Two joints in a servo's plastic case must keep out rain and mud. The same seal serves both, so 40,000 are needed each year.

- It lies round a spigot of 17.6 x 37.6 mm with 0.9 mm corners.
- Closed, the groove is 0.72 mm wide outward from the spigot and 0.92 mm high, half in each case piece. At the lower joint, for about 6 mm under the lead, its upper half is in the foot of the rubber cable boot instead.
- The case pieces must meet face to face; the seal may not hold them apart.
- Closing force comes from four 1.7 mm screws in plastic, at the corners, with up to 35 mm between them.
- It is fitted by hand round the spigot and must stay there while the cover goes on.
- The case gets warm from the motor, and may be opened and closed for repair.

Small screws far apart cannot compress much rubber, so the section is slim and the material soft. Silicone also keeps its spring when warm and can be used again after a repair.

The section is an upright oval, 0.5 mm wide and 1.2 mm high. In the 0.92 mm groove it is squeezed by 0.28 / 1.2 = 23%. Its area of 0.55 mm² fills 82% of the groove's 0.66 mm², so the rubber has somewhere to go and the case can close fully. Under the cable boot the squeeze is somewhat less, since the boot's rubber gives too.

Rounded crests of 0.25 mm radius touch first along a narrow line, which seals at low force. The inside matches the spigot exactly, corners included, so the ring sits in place during assembly.

It is compression moulded with the mould parted half way up. Any flash then lies on the sides, and both sealing crests stay clean.

CAD program (FreeCAD, mm):

```python
"""Case gasket. A ring of upright oval section that lies round a spigot; z = 0 is its middle plane."""

import FreeCAD as App
import Part
from FreeCAD import Vector

ROOM_W, ROOM_L, ROOM_R = 17.7, 37.7, 0.9  # inside the walls at both seams
SPIGOT_PLAY = 0.05
SPIGOT_W, SPIGOT_L = ROOM_W - 2 * SPIGOT_PLAY, ROOM_L - 2 * SPIGOT_PLAY
GASKET_W = 0.5
GASKET_H = 1.2

Z = Vector(0, 0, 1)

# upright oval section, on the middle of the +x side
x = (SPIGOT_W + GASKET_W) / 2
r = GASKET_W / 2
h = GASKET_H / 2 - r
section = Part.Face(Part.Wire([
    Part.LineSegment(Vector(x + r, 0, -h), Vector(x + r, 0, h)).toShape(),
    Part.Arc(Vector(x + r, 0, h), Vector(x, 0, h + r), Vector(x - r, 0, h)).toShape(),
    Part.LineSegment(Vector(x - r, 0, h), Vector(x - r, 0, -h)).toShape(),
    Part.Arc(Vector(x - r, 0, -h), Vector(x, 0, -h - r), Vector(x + r, 0, -h)).toShape(),
]))

# centres of the corner bends
cx = SPIGOT_W / 2 - ROOM_R
cy = SPIGOT_L / 2 - ROOM_R

# half of the ring: a long side, a corner, a short side, a corner
long_side = section.translated(Vector(0, -cy, 0)).extrude(Vector(0, 2 * cy, 0))
corner_start = section.translated(Vector(0, cy, 0))
corner_1 = corner_start.revolve(Vector(cx, cy, 0), Z, 90)
corner_end = corner_start.rotated(Vector(cx, cy, 0), Z, 90)
short_side = corner_end.extrude(Vector(-2 * cx, 0, 0))
corner_2 = corner_end.translated(Vector(-2 * cx, 0, 0)).revolve(Vector(-cx, cy, 0), Z, 90)

half = [long_side, corner_1, short_side, corner_2]
other_half = [s.rotated(Vector(0, 0, 0), Z, 180) for s in half]
gasket = long_side.multiFuse(half[1:] + other_half).removeSplitter()

result = gasket
Part.show(result)
```
